- This cross pin takes the thrust of a clamp's toggle link and hands it to two guide rollers. All positions are from its middle.
- Link: a lined bush, 5 mm bore and 4 long, in the middle. It pushes sideways with up to 2,381 N.
- Fork of the piston rod: two cheeks from 2.5 to 4 mm out, 5 mm bore, up to 121 N in all.
- Rollers: a needle cage each, 4 mm bore and 6.8 long, centred 7.6 mm out. The needles run directly on the pin. Each takes half the thrust.
- Side walls 11.2 mm out, at each end, keep the pin in place.
- It is pushed in from one side through fork and link, late in assembly.
- 1,500 are needed a year.

Needles need a hard, round raceway, so the pin is 100Cr6: turned, hardened and plunge-ground centreless.

The needle cages fix the journals at a nominal 4 mm, ground to 3.97. The middle is thicker, 4.97 mm, because the link bends it most there: about 650 MPa, against 1,280 at 3.97 mm. The highest stress is then at the start of the journal, 4.1 mm out: 1,190 N x 3.5 mm / 6.14 mm³ = 680 MPa. That is about a third of the hardened steel's yield.

Short tapers join the diameters, and help the thin end draw fork and link into line as the pin goes in. It is symmetrical, so it can't be fitted the wrong way round. At 22 mm long it floats with 0.2 mm at each end and needs no fastening.

CAD program (build123d, mm):

```python
"""Rod pin."""

from build123d import *

edge_break = 0.3
pin_play = 0.03  # between a ground pin and its bush or needle cage
cage_bore = 4
fork_eye = 5  # the rod pin is thickest where the link bends it
rod_pin_d, journal_d = fork_eye - pin_play, cage_bore - pin_play
rod_pin_l, rod_pin_middle_l, journal_l = 22, 6.6, 6.9


def rim(part, d, z):
    """The circular edge of diameter d at height z."""
    circles = part.edges().filter_by(GeomType.CIRCLE)
    return [e for e in circles if abs(e.radius - d / 2) < 1e-4 and abs(e.arc_center.Z - z) < 1e-4]


end = rod_pin_l / 2
with BuildPart() as pin:
    with BuildSketch(Plane.XZ):
        Polygon(
            (0, 0), (rod_pin_d / 2, 0), (rod_pin_d / 2, rod_pin_middle_l / 2),
            (journal_d / 2, end - journal_l), (journal_d / 2, end), (0, end),
            align=None,
        )
        mirror(about=Plane.XZ)
    revolve(axis=Axis.Z)
    chamfer(rim(pin, journal_d, -end) + rim(pin, journal_d, end), edge_break)

result = pin.part
```
